- Needed: the front wall and roof of a sweeping robot's brush chamber. It guides litter thrown over the roller to two inlets behind.
- Datum: robot's nose y 0, floor z 0, centreline x 0.
- Roller: 280 mm across, 620 long. Axis at y 670, z 140 when working; at 687, 189 when lifted; down to 651, 108 only as bristles wear.
- Side walls, of steel: inner faces at x ±325.
- Rear plate: front face at y 835; its inlets end at z 414. Four steel guide vanes hang under the roof from y 735 back.
- In front, lift levers reach back to y 500. The deck's underside is at z 464.
- A rubber flap hangs on the front face from five M6 screws at x 0, ±140 and ±280, z 84.
- Load: grit and bottle caps at about 8 m/s. 300 a year.

One sheet makes both wall and roof, so litter meets no seam or ledge on its way over the roller. It is 3 mm S235, laser cut and rolled, which welds to the walls and stands up to grit.

The front stands at y 503 to 506, 3 mm behind the levers and 24 mm ahead of the working roller. Then the sheet turns through 70° on a 158 mm inside radius, a little more than the roller's 140 mm, and runs on as a straight roof that rises 20° to the rear. It ends at z 414, level with the top of the inlets. The lifted roller still clears the roof by about 21 mm.

The width is 650 mm, wall to wall. The lower edge stops at z 70, and the flap closes the rest. Its five screws go into clinch nuts in 8.7 mm holes, since 3 mm of sheet is too thin for a good M6 thread and the back can't be reached once the chamber is closed.

CAD program (FreeCAD, mm):

```python
"""Roller hood. The front and roof of the brush chamber. It leads the dirt over the roller to the bin."""

import math
import FreeCAD as App
import Part
from FreeCAD import Vector

SHEET_T = 3
CLINCH = {4: (5.4, 7.9, 2), 6: (8.7, 11, 4)}  # self-clinching nuts in sheet: hole, body, height
WALL_IN = 325
HOOD_FRONT, HOOD_R, HOOD_Z, HOOD_TURN, CHAMBER_REAR, CHAMBER_LOW = 503, 158, 184, 70, 835, 70
FLAP_Z = 84
FLAP_BOLTS = (-280, -140, 0, 140, 280)


def tand(a):
    return math.tan(math.radians(a))


def hood_z(y):
    """Height of the brush chamber's sloping roof at y."""
    return HOOD_Z + HOOD_R * tand(HOOD_TURN / 2) + (y - HOOD_FRONT - SHEET_T) / tand(HOOD_TURN)


def bend(r):
    """The start, middle and end of the bend at radius r, from the front to the roof."""
    points = []
    for turn in (0, HOOD_TURN / 2, HOOD_TURN):
        a = math.radians(180 - turn)
        points.append(Vector(-WALL_IN, front + HOOD_R + r * math.cos(a), HOOD_Z + r * math.sin(a)))
    return points


front, rear = HOOD_FRONT + SHEET_T, CHAMBER_REAR - 0.1
inner, outer = bend(HOOD_R), bend(HOOD_R + SHEET_T)
inner_low = Vector(-WALL_IN, front, CHAMBER_LOW)
outer_low = Vector(-WALL_IN, HOOD_FRONT, CHAMBER_LOW)
inner_rear = Vector(-WALL_IN, rear, hood_z(rear))
outer_rear = inner_rear + outer[2] - inner[2]

section = Part.Wire([
    Part.makeLine(inner_low, inner[0]),
    Part.Arc(*inner).toShape(),
    Part.makeLine(inner[2], inner_rear),
    Part.makeLine(inner_rear, outer_rear),
    Part.makeLine(outer_rear, outer[2]),
    Part.Arc(*outer[::-1]).toShape(),
    Part.makeLine(outer[0], outer_low),
    Part.makeLine(outer_low, inner_low),
])
hood = Part.Face(section).extrude(Vector(2 * WALL_IN, 0, 0))

holes = [
    Part.makeCylinder(CLINCH[6][0] / 2, SHEET_T, Vector(x, HOOD_FRONT, FLAP_Z), Vector(0, 1, 0))
    for x in FLAP_BOLTS
]
hood = hood.cut(holes)

result = hood
Part.show(result)
```
